A robotic mower of 11.4 kg drives into trees and walls at 0.42 m/s, and this nose cap takes the knock, estimated at 500 to 900 N. Coordinates run from the middle of the rear axle, X forward, Y left, Z up. The chassis has two screw seats at (488, ±53), Z 29, reached from above. Its nose plate lies between Z 19 and 22, with its edge near X 498 at Y ±59.5. Two braced posts, 6.2 mm thick and topped at Z 53.5, stand at (504, ±27); a lift sensor sits on them and must not be hit. From Z -12 down to -40 a caster sweeps a circle of 53 mm radius about (507, 0). Its ball, 82 mm across, trails 19 mm behind that axis with its middle at Z -63; its spring, 11 mm across, stands round the axis from Z 47 to 53.5. The hood's front edge runs through (432, 15), (472, 38), (494, 70) and straight up from there in X and Z. Outdoor use, 20,000 a year.

The knock is about 0.5 x 11.4 x 0.42² = 1 J, over and over. PP takes that by flexing, and a 3 mm moulded shell gives the rounded nose. Everything inside points along X, so the mould opens forward without slides.

The force has to reach the chassis below the sensor. A ledge 2.8 mm thick at Z 49.5 is hollowed round the two braced posts with about 0.35 mm of play, and lands on them. The screw tabs touch slightly sooner and give.

Two forks grip the nose plate from above and below, so the cap can't be pulled up when someone lifts the mower by it. The two tabs have slots open to the rear: loosen the screws, and the cap slides off forward.

The front is notched 60 mm to each side at the bottom, which clears the caster all the way round. A gap follows the hood's edge, 1 mm wide where the edge stands upright and 1.4 mm along its slopes. A raised pad surrounds the notch's upper part.

The cap has to meet an upright wall before the caster does. With a pad only 1.2 mm high its front would lie at X 525, and the trailing caster's ball reaches 507 - 19 + 41 = X 529, 4 mm further. So the pad stands 11 mm out, cored from behind to a 3 mm wall, with a degree of draft on its flanks and the ledge run on to it. Its front lies at X 534, 5 mm ahead of the ball; 1 J at 500 N flexes the cap by 2 x 1 / 500 = 4 mm, and the ledge's play adds 0.35 mm, so the ball stays off the wall.

The part in FreeCAD (millimetres):

```python
"""Bumper. The nose cap, notched for the caster, with a raised pad round its slot."""

import math
import FreeCAD as App
import Part
from FreeCAD import Vector

WALL = 3
SEAM = 1  # shift from the hood's edge, along X and along Z
CLEAR_D = 4.6
SMALL_BOSS_D = 6.2
ARCH_BASE = -70
HOOD_ARCHES = [(92, 134, -10, 112, 2.1), (100, 137, 12, 141, 2.6), (112, 140, 54, 148, 3.8), (132, 146, 103, 150, 4.3), (162, 152, 152, 150, 4.5),
               (203, 157, 203, 150, 4.7), (255, 159, 257, 148, 4.8), (303, 156, 312, 144, 5), (338, 151, 367, 138, 5.1), (357, 145, 422, 128, 5.2),
               (366, 142, 471, 111, 4.8), (370, 142, 504, 86, 3.6), (372, 143, 523, 49, 2.55), (373, 146, 528, -3, 2.1), (374, 149, 524, -55, 1.95)]
NOSE_ROOF = 22
HOOD_EDGE = [(70, 126.5), (120, 102), (172, 75), (300, 51), (432, 15), (472, 38), (494, 70), (496, 170)]
BUMPER_FOOT = [(468, -36), (452, -4)]
NOTCH = [(63, -60), (60, -10), (45, 22), (45, 36), (62, 36), (62, 47)]
BUMPER_SCREWS, BUMPER_SEAT, FORK_Y, FORK_Z, FORK_THROAT = [(488, 53), (488, -53)], 29, 59.5, (6, 35), 499.5
PAD_OUT = 11  # along X, so that an upright wall meets the pad before the caster's ball
LEDGE, LEDGE_Z, LEDGE_T, LEDGE_PLAY = [(540, 44), (512, 44), (505.5, 33), (505.5, 21), (514.5, 10)], 49.5, 2.8, 0.4
STEM_X = 507
LIFT_Z = (53.5, 64)
LIFT_SCREWS = [(STEM_X - 3, 27), (STEM_X - 3, -27)]


def arch(foot, half, x, z, fullness, count=20):
    """Evenly spaced points of one arch of a skin; its flanks lean in a little, for draft."""
    up = Vector(x - foot, 0, z - ARCH_BASE)
    turns = [k * math.pi / 600 for k in range(601)]
    rise = [math.sin(t) ** (2 / fullness) if 0 < k < 600 else 0.0 for k, t in enumerate(turns)]
    fine = [Vector(foot, math.copysign(abs(math.cos(t)) ** (2 / fullness), math.cos(t)) * (half - 0.03 * up.z * r), ARCH_BASE) + up * r for t, r in zip(turns, rise)]
    run = [0.0]
    for a, b in zip(fine, fine[1:]):
        run.append(run[-1] + (b - a).Length)
    points, i = [fine[0]], 0
    for k in range(1, count):
        s = run[-1] * k / count
        while run[i + 1] <= s:
            i += 1
        points.append(fine[i] + (fine[i + 1] - fine[i]) * ((s - run[i]) / (run[i + 1] - run[i])))
    return points + [fine[-1]]


def skin(sections, inset):
    """A solid lofted through flat sections of points, its surface moved inward by inset."""
    wires = []
    for i, row in enumerate(sections):
        last, points = len(row) - 1, []
        square = (row[last // 3] - row[0]).cross(row[2 * last // 3] - row[0]).normalize()
        for j, p in enumerate(row):
            along = row[min(j + 1, last)] - row[max(j - 1, 0)]
            inward = square.cross(along).normalize()
            onward = sections[min(i + 1, len(sections) - 1)][j] - sections[max(i - 1, 0)][j]
            points.append(p + inward * (inset * min(math.hypot(1, onward.dot(inward) / onward.dot(square)), 3)))
        curve = Part.BSplineCurve()
        curve.interpolate(Points=points, Parameters=[float(j) for j in range(len(row))])
        wires.append(Part.Wire([curve.toShape(), Part.LineSegment(points[-1], points[0]).toShape()]))
    return Part.makeLoft(wires, True, False, False, 8)


def hood_skin(inset=0):
    """The body from which hood and bumper are cut."""
    return skin([arch(*row) for row in HOOD_ARCHES], inset)


def both_sides(half):
    """An outline from its left half, given as (x, y) toward the middle."""
    return half + [(x, -y) for x, y in half[::-1] if y]


def outline(points, radius, inset=0):
    """A closed wire with rounded corners, moved inward by inset."""
    arcs = []
    for before, p, after in zip(points[-1:] + points[:-1], points, points[1:] + points[:1]):
        a = (before - p).normalize()
        b = (after - p).normalize()
        middle = (a + b).normalize()
        cosine = a.dot(middle)
        sine = math.sqrt(1 - cosine ** 2)
        centre = p + middle * (radius / sine)
        reach = radius * cosine / sine
        scale = (radius - inset) / radius
        arcs.append((centre + (p + a * reach - centre) * scale,
                     centre - middle * (radius - inset),
                     centre + (p + b * reach - centre) * scale))
    edges = []
    for (start, mid, end), following in zip(arcs, arcs[1:] + arcs[:1]):
        edges.append(Part.Arc(start, mid, end).toShape())
        edges.append(Part.LineSegment(end, following[0]).toShape())
    return Part.Wire(edges)


def side_prism(profile, y0=-400, y1=400):
    """A profile of (x, z), drawn across the mower."""
    points = [Vector(x, y0, z) for x, z in profile]
    return Part.Face(Part.makePolygon(points + points[:1])).extrude(Vector(0, y1 - y0, 0))


def plan_prism(wire, z0=-120, z1=220):
    """A wire drawn at height 0, made a prism from z0 to z1."""
    return Part.Face(wire.translated(Vector(0, 0, z0))).extrude(Vector(0, 0, z1 - z0))


def stadium(length, width, x=0, y=0):
    """A slot-shaped wire along X."""
    r = width / 2
    c = length / 2 - r
    return Part.Wire([
        Part.LineSegment(Vector(x - c, y - r, 0), Vector(x + c, y - r, 0)).toShape(),
        Part.Arc(Vector(x + c, y - r, 0), Vector(x + c + r, y, 0), Vector(x + c, y + r, 0)).toShape(),
        Part.LineSegment(Vector(x + c, y + r, 0), Vector(x - c, y + r, 0)).toShape(),
        Part.Arc(Vector(x - c, y + r, 0), Vector(x - c - r, y, 0), Vector(x - c, y - r, 0)).toShape(),
    ])


def flared_bar(x, y, z, width, height, length):
    """A bar along X from the middle of its rear end, each side leaning out by half a degree."""
    wires = []
    for along in (0, length):
        grow = along * math.tan(math.radians(0.5))
        w, h = width / 2 + grow, height / 2 + grow
        points = [Vector(x + along, y + i * w, z + j * h) for i, j in [(-1, -1), (1, -1), (1, 1), (-1, 1)]]
        wires.append(Part.makePolygon(points + points[:1]))
    return Part.makeLoft(wires, True, True)


def bumper_rear():
    """The bumper's rear edge, as (x, z) from the bottom up."""
    return BUMPER_FOOT + [(x + SEAM, z - SEAM) for x, z in HOOD_EDGE[4:]]


def bumper_notch(x0=498, x1=560):
    points = [Vector(x0, y, z) for y, z in NOTCH + [(-y, z) for y, z in NOTCH[::-1]]]
    return Part.Face(outline(points, 3)).extrude(Vector(x1 - x0, 0, 0))


def bumper_pad(inset=0):
    """The raised pad, or the core behind it: the skin moved forward, within flanks that lean in for draft."""
    corners = [(-92, 10), (92, 10), (84, 58), (-84, 58)]
    rear_end = outline([Vector(480, y, z) for y, z in corners], 14, inset)
    front_end = outline([Vector(480 + 70, y, z) for y, z in corners], 14, inset + 70 * math.tan(math.radians(1)))
    pad = Part.makeLoft([rear_end, front_end], True, True)
    return pad.common(hood_skin(inset).translated(Vector(PAD_OUT, 0, 0)))


rear = bumper_rear()
room = hood_skin(WALL).fuse(bumper_pad(WALL)).removeSplitter()
for x, y in BUMPER_SCREWS:
    # slotted tabs
    tab = flared_bar(x - 6, y, BUMPER_SEAT + WALL / 2, 13, WALL - 0.16, 50)
    tab = tab.cut(plan_prism(stadium(20 + CLEAR_D, CLEAR_D, x - 10, y)))
    room = room.cut(tab)
    # a fork round the chassis' edge takes knocks and lifting
    fork = flared_bar(x, math.copysign(FORK_Y, y), sum(FORK_Z) / 2, 1.6, FORK_Z[1] - FORK_Z[0], 40)
    fork = fork.cut(side_prism([(x, NOSE_ROOF + 0.25), (FORK_THROAT, NOSE_ROOF + 0.15), (FORK_THROAT, NOSE_ROOF - WALL - 0.15), (x, NOSE_ROOF - WALL - 0.25)]))
    room = room.cut(fork)

# a ledge over the slot passes knocks to the chassis' braced posts, and keeps them off the lift sensor
(back, _), (front, half) = min(LEDGE), max(LEDGE)
ledge = flared_bar(back, 0, LEDGE_Z, 2 * half, LEDGE_T, front - back)
ledge_points = [Vector(x, y, 0) for x, y in both_sides(LEDGE)]
ledge = ledge.common(plan_prism(Part.makePolygon(ledge_points + ledge_points[:1])))
for x, y in LIFT_SCREWS:
    ledge = ledge.cut(Part.makeCylinder(SMALL_BOSS_D / 2 + LEDGE_PLAY, LIFT_Z[0] - NOSE_ROOF, Vector(x, y, NOSE_ROOF)))
room = room.cut(ledge)

bumper = hood_skin().fuse(bumper_pad()).removeSplitter()
bumper = bumper.common(side_prism(rear + [(600, rear[-1][1]), (600, rear[0][1])]))
bumper = bumper.cut([room, bumper_notch()])

result = bumper
Part.show(result)
```
